At the front of a robot's forearm stands an 8 mm aluminium bracket, through whose window hoses and leads can pass to the tool. Its top is an arch 184 mm wide: two corners of 88 mm radius with 8 mm of flat between them. The window is 136 mm wide and ends 88 mm below the top of the arch.

We want a roof behind the bracket that keeps falling parts and drips off the hoses where they enter, and that they can rub against without harm. It joins the bracket's rear face for good, and may reach back up to 100 mm. Hoses or a fitter's hand may load it with about 200 N. It sees an ordinary factory hall. One per robot, 300 a year.

The arch suggests the shape: half a tube that follows it. At 88 mm outside radius the hood stands 4 to 6 mm inside the bracket's edge, which leaves a ledge for a weld. Its inside radius of 85 mm keeps it 17 mm outside the window's sides, so hoses have room to move before they touch it.

It reaches 85 mm back. Sheet of 3 mm is stiff enough as a curved shell and can still be welded to an 8 mm plate.

The blank is a plain rectangle, π × 86.5 = 272 mm long. It is laser-cut and rolled to a half round, which needs no tool of its own. Tumbling then takes the sharpness off the edges where hoses rub. 5052 rolls and welds well, and bracket and hood are powder-coated together after welding.

The model, in FreeCAD:

```python
"""Bracket hood."""

import FreeCAD as App
import Part
from FreeCAD import Vector

HOOD_R = 88
HOOD_L = 85
HOOD_T = 3

profile = Part.Face(Part.makePolygon([
    Vector(HOOD_R - HOOD_T, 0, 0),
    Vector(HOOD_R, 0, 0),
    Vector(HOOD_R, 0, HOOD_L),
    Vector(HOOD_R - HOOD_T, 0, HOOD_L),
    Vector(HOOD_R - HOOD_T, 0, 0),
]))
hood = profile.revolve(Vector(0, 0, 0), Vector(0, 0, 1), 180)

result = hood
Part.show(result)
```
